Design the first link of a SCARA robot, 200 mm between upright joints. Datum: shoulder axis, at the reducer's output face (z = 0).

Shoulder reducer, below: 110 mm diameter, twelve M4 threads on a 102 mm circle. Its middle is open and greased, and a 90 x 1.5 mm O-ring in its output face seals against the link. Elbow ring, x = 200, from above: 110 mm diameter, seat at z = 9, 40 mm spigot 5 mm long, eight M5 threads on a 100 mm circle and a 5 mm clocking pin at y = 50.

Stops: an M8 bolt underneath at x = 95 takes 1.4 kN; two 8 mm pins on top at (128, ±18) take 0.8 kN each. Screws at both joints need access, closed afterwards by thin covers. Both joints need a 3 mm zero notch.

Room: z = −17 to 45, and 105 mm behind the shoulder axis. Loads at the shoulder: 150 N m tilting, 137 N m turning. 800 a year, indoors.

The link should be light, stiff and hollow, and 800 a year carries a die. I choose gravity die cast A356, heat treated, milled and painted, with 2° draft.

It is 54 mm deep, from z = −16 to 38. A 5 mm top skin, side walls of about 4 mm and a middle rib form the section. 150 N m gives less than 20 MPa.

Each joint has a web, 11 mm thick round its screws, with a well above and a skirt below. Shoulder screws go down through the well, which a disc closes on eight M3 screws. Elbow screws go up from below, behind a plate sunk into the underside.

The shoulder pilot and the elbow's 40 mm bore are machined in one set-up, which holds the 200 mm between the axes. The elbow ring's outside has 0.5 mm of air all round, so only the spigot centres it.

Bosses carry the stop bolt, in a thread 16.5 mm deep, and the pins, which are held 17 mm deep.

CAD program (FreeCAD, mm):

```python
"""Inner arm. Its origin is on the shoulder axis at the arm's underside, 16 mm below the brief's datum."""

import math
import FreeCAD as App
import Part
from FreeCAD import Vector

INNER_LINK = 200
LEAD_IN = 0.5
PITCH = {3: 0.5, 4: 0.7, 5: 0.8, 6: 1, 8: 1.25, 12: 1, 20: 1.5, 32: 1.5}
CLEAR = {3: 3.4, 4: 4.5, 5: 5.5, 6: 6.6, 8: 9}
PIN_PRESS = 0.02
DOWEL_SLIP = 5.1
POINT_ANGLE = 140  # of the drills
UP, DOWN = (0, 0, 1), (0, 0, -1)


class Reducer:
    """A silk-hat strain wave unit with its crossed roller bearing; lengths run from the circular spline's face."""

    def __init__(self, outside, length, output_circle):
        self.outside = outside
        self.length = length
        self.output_circle = output_circle


class Buffer:
    """A solid urethane sleeve, stretched over a hardened pin whose top is flush with it."""

    def __init__(self, height, pin, pin_length):
        self.height = height
        self.pin = pin
        self.pin_length = pin_length


class Holes:
    """Like holes: their mouths, the way they are drilled, diameter or thread, and depth. kind: drill, tap or ream."""

    def __init__(self, points, way, d, depth, kind="drill", through=True, seat=(0, 0)):
        self.points = points
        self.way = way
        self.d = d
        self.depth = depth
        self.kind = kind
        self.through = through
        self.seat = seat  # counterbore: diameter, depth


def polar(r, count, first=0, centre=(0, 0)):
    angles = [math.radians(first + 360 * k / count) for k in range(count)]
    return [(centre[0] + r * math.cos(a), centre[1] + r * math.sin(a)) for a in angles]


def both_sides(*points):
    return [(x, side * y) for x, y in points for side in (-1, 1)]


def level(points, z):
    return [(x, y, z) for x, y in points]


def grown(outline, by):
    return [(x, y, r + by) for x, y, r in outline]


def tangents(outline):
    """The straight runs of an outline, from each circle to the next."""
    runs = []
    for (x0, y0, r0), (x1, y1, r1) in zip(outline, outline[1:] + outline[:1]):
        a = math.atan2(y1 - y0, x1 - x0) - math.acos((r0 - r1) / math.hypot(x1 - x0, y1 - y0))
        runs.append(((x0 + r0 * math.cos(a), y0 + r0 * math.sin(a)), (x1 + r1 * math.cos(a), y1 + r1 * math.sin(a))))
    return runs


def wire_of(outline, z):
    """The closed outline at height z; it runs clockwise round the circles of negative radius."""
    runs, edges = tangents(outline), []
    for (x, y, r), (start, end), (following, _) in zip(outline[1:] + outline[:1], runs, runs[1:] + runs[:1]):
        edges.append(Part.LineSegment(Vector(start[0], start[1], z), Vector(end[0], end[1], z)).toShape())
        if math.dist(end, following) > 1e-6:
            way = math.copysign(1, r)
            first = math.atan2(end[1] - y, end[0] - x)
            last = math.atan2(following[1] - y, following[0] - x)
            sweep = (way * (last - first)) % (2 * math.pi)
            a = first + way * sweep / 2
            middle = Vector(x + abs(r) * math.cos(a), y + abs(r) * math.sin(a), z)
            edges.append(Part.Arc(Vector(end[0], end[1], z), middle, Vector(following[0], following[1], z)).toShape())
    return Part.Wire(edges)


SHOULDER_GEAR = Reducer(110, 34, 102)  # size 25; its cam is 62.7 over the major axis
GEAR_SCREWS = 12
MARK_W, MARK_DEPTH, MARK_LENGTH, SHOULDER_MARK, ELBOW_MARK = 3, 2, 12, 65, 57.5  # the notches run outward from these radii
RING_SEAT = 132
RING_MOTOR_SEAT = -2
RING_WEB = 10
SHOULDER_GEAR_Z = RING_SEAT + RING_MOTOR_SEAT + RING_WEB
CAST_DRAFT, CAST_STOCK, CAST_FILLET = 2, 1.5, 1.5
INNER_Z, INNER_HEIGHT, INNER_SKIN = 158, 54, 5
INNER_OUTLINE = [(0, 0, 73.5), (92, -363, -300), (INNER_LINK, 0, 63), (92, 363, -300)]
INNER_POCKET = [(78.5, 8, 6), (131.5, 8, 6), (INNER_LINK, 0, -62), (155, 52, 6), (58, 53.5, 6), (0, 0, -72.5)]  # one of two
SHOULDER_SKIRT, SHOULDER_WELL, ELBOW_SKIRT, ELBOW_WELL = 67.5, 66.5, 57.5, 54  # radii as cast
WEB_BOTTOM, WEB_TOP = 14, 27  # as cast
SHOULDER_SEAT = SHOULDER_GEAR_Z + SHOULDER_GEAR.length - INNER_Z
GREASE_ROOM_R, GREASE_ROOM_TOP = 43, 21
CAP_SUNK = 1
CAP_SEAT_D = 145
CAP_SCREWS = polar(64, 8, 22.5)
BELLY_OUTLINE = [(54, -54, 6), (INNER_LINK, 0, 60), (54, 54, 6), (0, 0, -70)]
BELLY_SUNK = 4
BELLY_PLAY = 0.3
BELLY_SCREWS = both_sides((76, 53), (136, 53)) + [(INNER_LINK + 53.5, 0)]
STOP_BOLT = (95, 0)
ELBOW_BUFFERS, ELBOW_BUFFER = both_sides((128, 18)), Buffer(13, 8, 30)
ELBOW_RING_D = 110
ELBOW_SEAT = 25
ELBOW_SPIGOT = 40
ELBOW_PLAY = 1
ELBOW_RING_SCREWS, ELBOW_DOWEL = polar(50, 8, 22.5), [(0, 50)]
INNER_HOLES = {
    "reducer": Holes(level(polar(SHOULDER_GEAR.output_circle / 2, GEAR_SCREWS), WEB_TOP), DOWN, CLEAR[4], WEB_TOP - SHOULDER_SEAT, seat=(8, 1)),
    "cap": Holes(level(CAP_SCREWS, INNER_HEIGHT - CAP_SUNK), DOWN, 3, 7, "tap", False),
    "buffers": Holes(level(ELBOW_BUFFERS, INNER_HEIGHT), DOWN, ELBOW_BUFFER.pin - PIN_PRESS, ELBOW_BUFFER.pin_length - ELBOW_BUFFER.height, "ream", False),
    "dowel": Holes(level([(INNER_LINK + x, y) for x, y in ELBOW_DOWEL], ELBOW_SEAT), DOWN, DOWEL_SLIP, ELBOW_SEAT - WEB_BOTTOM),
    "elbow ring": Holes(level([(INNER_LINK + x, y) for x, y in ELBOW_RING_SCREWS], WEB_BOTTOM), UP, CLEAR[5], ELBOW_SEAT - WEB_BOTTOM, seat=(9.5, 1)),
    "belly plate": Holes(level(BELLY_SCREWS, BELLY_SUNK), UP, 3, 8, "tap", False),
    "stop": Holes(level([STOP_BOLT], BELLY_SUNK), UP, 8, 16.5, "tap", False),
}


def zero_mark(x, r):
    return [(x, r + MARK_W / 2, MARK_W / 2), (x, r + MARK_LENGTH, MARK_W / 2)]


def lean(height, draft):
    return height * math.tan(math.radians(draft))


def slab(outline, z0, z1):
    return Part.Face(wire_of(outline, z0)).extrude(Vector(0, 0, z1 - z0))


def tapered(outline, z0, z1, draft, at=None):
    """A drafted body that has its outline at height `at` (or z0) and narrows upward; with a negative draft it widens."""
    at = z0 if at is None else at
    lower, upper = [grown(outline, -lean(z - at, draft)) for z in (z0, z1)]
    if len(outline) == 1:
        x, y, r = lower[0]
        return Part.makeCone(r, upper[0][2], z1 - z0, Vector(x, y, z0))
    return Part.makeLoft([wire_of(lower, z0), wire_of(upper, z1)], True, True)


def rounded(shape, z, radius):
    """Fillets the edges that lie at height z."""
    return shape.makeFillet(radius, [e for e in shape.Edges if abs(e.CenterOfMass.z - z) < 1e-3])


def bore_seat(d, floor, mouth, x=0):
    """A seat with a lead-in at its mouth."""
    lead = math.copysign(LEAD_IN, mouth - floor)
    way = Vector(0, 0, math.copysign(1, mouth - floor))
    bore = Part.makeCylinder(d / 2, abs(mouth - floor) - LEAD_IN, Vector(x, 0, floor), way)
    return bore.fuse(Part.makeCone(d / 2, d / 2 + 2 * LEAD_IN, 2 * LEAD_IN, Vector(x, 0, mouth - lead), way))


def drill_size(holes):
    """Diameter and full depth of the drill that makes a hole or goes before its tap or reamer."""
    if holes.kind == "tap":
        return round(holes.d - PITCH[holes.d], 1), holes.depth + (0 if holes.through else 2.5 * PITCH[holes.d])
    if holes.kind == "ream":
        return round(holes.d - 0.2, 1), holes.depth + (0 if holes.through else 1)
    return holes.d, holes.depth


def drill(holes):
    (core, deep), (seat_d, seat_depth) = drill_size(holes), holes.seat
    tool = Part.makeCylinder(holes.d / 2, holes.depth)
    if seat_d:
        tool = tool.fuse(Part.makeCylinder(seat_d / 2, seat_depth + 0.5, Vector(0, 0, -0.5)))
    if not holes.through:
        tool = tool.fuse(Part.makeCylinder(core / 2, deep - holes.depth, Vector(0, 0, holes.depth)))
        tool = tool.fuse(Part.makeCone(core / 2, 0, lean(core / 2, 90 - POINT_ANGLE / 2), Vector(0, 0, deep)))
    turn = App.Rotation(Vector(1, 0, 0), 180 if holes.way == DOWN else 0)
    return [tool.transformed(App.Placement(Vector(*p), turn).toMatrix()) for p in holes.points]


def inner_arm_outside():
    """What the upper half of the die forms."""
    well = tapered([(0, 0, SHOULDER_WELL)], WEB_TOP, INNER_HEIGHT + 1, -CAST_DRAFT, INNER_HEIGHT)
    well = rounded(well, WEB_TOP, 3)
    well = well.cut([tapered([(x, y, 5)], WEB_TOP, INNER_HEIGHT + 1, CAST_DRAFT, INNER_HEIGHT) for x, y in CAP_SCREWS])
    arm = tapered(INNER_OUTLINE, -CAST_STOCK, INNER_HEIGHT, CAST_DRAFT, 0)
    arm = rounded(arm, INNER_HEIGHT, 1.5)
    arm = arm.cut(well)
    elbow_well = tapered([(INNER_LINK, 0, ELBOW_WELL)], WEB_TOP, INNER_HEIGHT + 1, -CAST_DRAFT, INNER_HEIGHT)
    return arm.cut(rounded(elbow_well, WEB_TOP, CAST_FILLET))


def inner_arm_room():
    """What the lower half of the die forms: the skirts round both joints, and two pockets with a rib between them."""
    low, high = -CAST_STOCK - 1, INNER_HEIGHT - INNER_SKIN
    rooms = []
    for side in (1, -1):
        pocket = tapered([(x, side * y, r) for x, y, r in INNER_POCKET[::side]], low, high, CAST_DRAFT, 0)
        rooms.append(rounded(pocket, high, 3))
    rooms.append(rounded(tapered([(0, 0, SHOULDER_SKIRT)], low, WEB_BOTTOM, CAST_DRAFT, 0), WEB_BOTTOM, 2))
    rooms.append(rounded(tapered([(INNER_LINK, 0, ELBOW_SKIRT)], low, WEB_BOTTOM, CAST_DRAFT, 0), WEB_BOTTOM, 2))
    rooms.append(rounded(tapered([(0, 0, GREASE_ROOM_R)], WEB_BOTTOM, GREASE_ROOM_TOP, 10), GREASE_ROOM_TOP, 2))
    rooms.append(tapered([(INNER_LINK, 0, ELBOW_SPIGOT / 2 - CAST_STOCK)], WEB_BOTTOM, WEB_TOP, CAST_DRAFT))
    room = rooms[0].multiFuse(rooms[1:]).removeSplitter()
    bosses = []
    for x, y in BELLY_SCREWS:
        boss = [(x, y, 4), (x, y + math.copysign(8, y), 4)] if y else [(x, y, 4), (x + 6, y, 4)]
        bosses.append(tapered(boss, low, high + 1, -CAST_DRAFT, 0))
    bosses.append(tapered([(*STOP_BOLT, 8)], low, high + 1, -CAST_DRAFT, 0))
    for x, y in ELBOW_BUFFERS:
        bosses.append(tapered([(x, y, ELBOW_BUFFER.pin), (x + 14, y, ELBOW_BUFFER.pin)], INNER_HEIGHT - 22, high + 1, -CAST_DRAFT))
    for boss in bosses:
        room = room.cut(boss)
    return room


arm = inner_arm_outside().cut(inner_arm_room())
arm = arm.cut(Part.makeBox(400, 200, 10, Vector(-100, -100, -10)))
arm = arm.cut(slab(grown(BELLY_OUTLINE, BELLY_PLAY), 0, BELLY_SUNK))
arm = arm.cut(bore_seat(SHOULDER_GEAR.outside, SHOULDER_SEAT, WEB_BOTTOM))
arm = arm.cut(Part.makeCylinder(CAP_SEAT_D / 2, CAP_SUNK, Vector(0, 0, INNER_HEIGHT - CAP_SUNK)))
arm = arm.cut(bore_seat(ELBOW_RING_D + ELBOW_PLAY, ELBOW_SEAT, INNER_HEIGHT, INNER_LINK))
arm = arm.cut(bore_seat(ELBOW_SPIGOT, WEB_BOTTOM, ELBOW_SEAT, INNER_LINK))
arm = arm.cut(slab(zero_mark(0, SHOULDER_MARK), 0, MARK_DEPTH))
arm = arm.cut(slab(zero_mark(INNER_LINK, ELBOW_MARK), INNER_HEIGHT - MARK_DEPTH, INNER_HEIGHT))
for holes in INNER_HOLES.values():
    arm = arm.cut(drill(holes))

result = arm.removeSplitter()
Part.show(result)
```
